At the rear end of a quadcopter's tail, two 2 mm plates must be held 13.7 mm apart, face to face, at two points, each with a 3.2 mm hole 5 mm from the plates' side and rear edges. A lithium battery lies just below the lower plate, so no screw's end may stick out towards it. Each point carries about 8 N in a hard landing, nothing should stick out past the plates' edges, and the firm builds 200 craft a year with two of these in each.

A long screw put in from above would leave its end and its nut facing the battery. I make the spacer itself the nut: it is threaded M3 right through and takes a short screw from each side, so only a smooth head faces down.

An M3 x 8 screw passes the 2 mm plate and enters 6 mm. Two of them use 12 of the 13.7 mm and can't meet. With 8 N to carry, a plastic thread is ample, so I turn the piece from acetal rod, which is light and cuts cleanly. Drilling, tapping and parting off are done from the one bar.

The outside is 6 mm across. That leaves a 1.5 mm wall round the thread and keeps the spacer 2 mm inside the plates' edges. Both outer rims have a 0.4 mm chamfer.

The model, in build123d:

```python
"""End spacer. Tapped M3 for a short screw from each side, so that no screw's end points at the pack."""

from build123d import *

TUBE = 12.7
PLATE = 2                           # black glass-epoxy sheet
HUB_T = FLOOR_T = 3                 # at the tail's front, a plate of the craft's hub, this thick, lies between the two plates with a spacer of TAIL_SPACER on it
SPACER_D = 6
SPACER_LEAD = 0.4
TAIL_SPACER = TUBE - PLATE
END_SPACER = TAIL_SPACER + HUB_T
BASE = (Align.CENTER, Align.CENTER, Align.MIN)
length = END_SPACER
diameter = SPACER_D
bore = 3

with BuildPart() as sleeve:
    Cylinder(diameter / 2, length, align=BASE)
    chamfer(sleeve.edges().filter_by(GeomType.CIRCLE), SPACER_LEAD)
    Hole(bore / 2)

result = sleeve.part
```
